Each phase of a 400 kVA, 50 Hz oil-immersed transformer needs a 10 kV winding, placed outside the low-voltage one.

- Turns: 1,039 on the middle tap and 1,091 in all, at 9.62 V a turn.
- Current: 13.3 A; in a dead short 13.3 / 0.04 = 333 A for 2 s.
- It is wound over sticks that keep an oil duct open beneath it. Their outline is 446 x 188 mm with 37 mm corners.
- The coil is 460 mm high. Leave at least 18 mm at top and bottom for insulating rings.
- The long sides stand in the core's windows, with the three phases 262 mm apart. Leave at least 12 mm between neighbouring windings for oil and a barrier.
- The short ends stand outside the core.
- Oil at the top may reach 100 °C, and moves only by its own warmth.
- 900 windings a year.

Enamelled copper wire 2.8 mm thick has 6.16 mm² and carries 13.3 / 6.16 = 2.2 A/mm². In eight layers, 1,091 turns make 137 a layer, or 384 mm of bare wire. A height of 420 mm leaves room for the enamel, and 20 mm for each end ring. The layers take 8 x 2.8 = 22.4 mm of the 30 mm build; enamel and the paper between layers take the rest.

With a mean turn of 1.31 m the resistance is 4.7 ohm hot, so each winding gives off 13.3² x 4.7 = 830 W. To get this out, a 4 mm oil duct runs up through the middle of the build at both short ends. Each 15 mm half then has oil on both faces.

Ducts in the long sides would make the coil 8 mm wider and lengthen the core with it. At the ends they only lengthen the coil, to 514 mm. The width stays at 188 + 2 x 30 = 248 mm, 14 mm from the next phase.

The model, in build123d:

```python
"""HV winding."""

from build123d import *

RIBBON_W = 170
ROW_GAP = 10
BUILD = 55
BAND_T = 1
LEG = BUILD + BAND_T
CORE_X = RIBBON_W + ROW_GAP / 2
HV_H = 420
BOBBIN_PLAY, BOBBIN_T, LV_BUILD, DUCT, TUBE_T, HV_BUILD = 3, 4, 20, 4, 2, 30  # impedance 4.3%, load loss 4.4 kW
BAR_T = 4
EYE_X, EYE_Y, EYE_R = CORE_X + BOBBIN_PLAY + BOBBIN_T + BAR_T, LEG + BAND_T + BOBBIN_PLAY + BOBBIN_T, 7  # inside of the LV winding
TUBE_OUT = LV_BUILD + DUCT
HV_OUT = TUBE_OUT + TUBE_T + DUCT
HV_SHIFT = -(BAR_T + TUBE_T) / 2  # what is wound over the finish bar and its shield is longer by them, toward the LV side
HV_EYE_X = EYE_X + DUCT - HV_SHIFT
COIL_X, COIL_Y, COIL_R = (eye + HV_OUT + HV_BUILD for eye in (HV_EYE_X + DUCT, EYE_Y, EYE_R))  # outside of the HV winding
CUT = Mode.SUBTRACT
start = HV_OUT
build = HV_BUILD
height = HV_H
half_x = HV_EYE_X

half = start + build / 2
with BuildPart() as p:
    with BuildSketch():
        RectangleRounded(2 * (half_x + start + build + DUCT), 2 * (EYE_Y + start + build), EYE_R + start + build)
        RectangleRounded(2 * (half_x + start), 2 * (EYE_Y + start), EYE_R + start, mode=CUT)
    extrude(amount=height)
    with BuildSketch():
        RectangleRounded(2 * (half_x + half + DUCT), 2 * (EYE_Y + half), EYE_R + half)
        RectangleRounded(2 * (half_x + half), 2 * (EYE_Y + half), EYE_R + half, mode=CUT)
        Rectangle(2 * COIL_X, 2 * (EYE_Y + half - DUCT), mode=Mode.INTERSECT)
    extrude(amount=height, mode=CUT)

result = p.part
```
